A vacuum chamber has two KF25 connections in its side wall, one for a gauge and one for a roughing line. One design serves both, so 120 are needed a year.

- Wall: 304L, 4 mm thick, 450 mm bore. Its hole can be bored to suit, with flats to seat a shoulder. The joint must be gas-tight from inside and may stand at most 1 mm into the chamber.
- KF25 end: 40 mm rim, 3 mm thick at its edge, back sloped at 15°, centring recess 26.2 x 2.5 mm.
- The clamp needs 15 mm behind the seal face.
- The seal face may lie up to 70 mm from the wall.
- Side load: 200 N on an attached valve, 120 mm out from the wall, or 400 N at the seal face. The thin wall must be spared.
- Bakes at 150 °C.

The thin wall is the weak member, so the stub ends in a boss 40 mm across and 8 mm long that spreads a push into it. Behind the boss, a 35.8 mm spigot, 4 mm long, passes through the wall and can be welded from inside.

It is turned from 304L bar in one piece, 40 mm long. The neck is 28 mm outside with a 22 mm bore. At its wall end, 106 mm from the push, the stress is 200 × 106 / 1,334 ≈ 16 MPa. The knock at the seal face gives less.

The neck opens into the boss through a 45° flare that starts 22 mm from the seal face, beyond the clamp's 15 mm. One-millimetre radii at both ends of the neck suit a round-nosed insert and avoid sharp notches. Rim, back slope and recess follow the KF25 sizes.

CAD program (CadQuery, mm):

```python
"""Gauge port."""

from math import radians, tan
import cadquery as cq

WALL = 4
EDGE = 0.3  # edge break
KF25 = {"rim": 40, "recess": 26.2, "neck": 28, "bore": 22}
KF_RIM_T, KF_BACK_ANGLE, KF_RECESS_DEPTH, NECK_R = 3, 15, 2.5, 1
KF_L, PORT_HOLE_D, SPIGOT_PLAY = 40, 36, 0.2
BOSS_D, BOSS_L = 40, 8  # weld boss, spreads a push on gauge or valve into the wall


def kf_outside(kf):
    """Rim, clamp cone, neck, 45 degree flare, boss and weld spigot as (radius, height over the seal face)."""
    rim, neck, boss, spigot = kf["rim"] / 2, kf["neck"] / 2, BOSS_D / 2, (PORT_HOLE_D - SPIGOT_PLAY) / 2
    root, shoulder = KF_RIM_T + (rim - neck) * tan(radians(KF_BACK_ANGLE)), KF_L - WALL
    return [(rim, 0), (rim, KF_RIM_T), (neck, root), (neck, shoulder - BOSS_L - (boss - neck)),
            (boss, shoulder - BOSS_L), (boss, shoulder), (spigot, shoulder), (spigot, KF_L)]


kf = KF25

port = (
    cq.Workplane("XZ")
    .polyline([(0, 0), *kf_outside(kf), (0, KF_L)])
    .close()
    .revolve(360, (0, 0, 0), (0, 1, 0))
    .edges("%CIRCLE")
    .edges(cq.selectors.RadiusNthSelector(0))
    .fillet(NECK_R)
    .faces("<Z")
    .workplane(origin=(0, 0, 0))
    .cboreHole(kf["bore"], kf["recess"], KF_RECESS_DEPTH)
    .faces("<Z")
    .edges()
    .chamfer(EDGE)
)

result = port
```
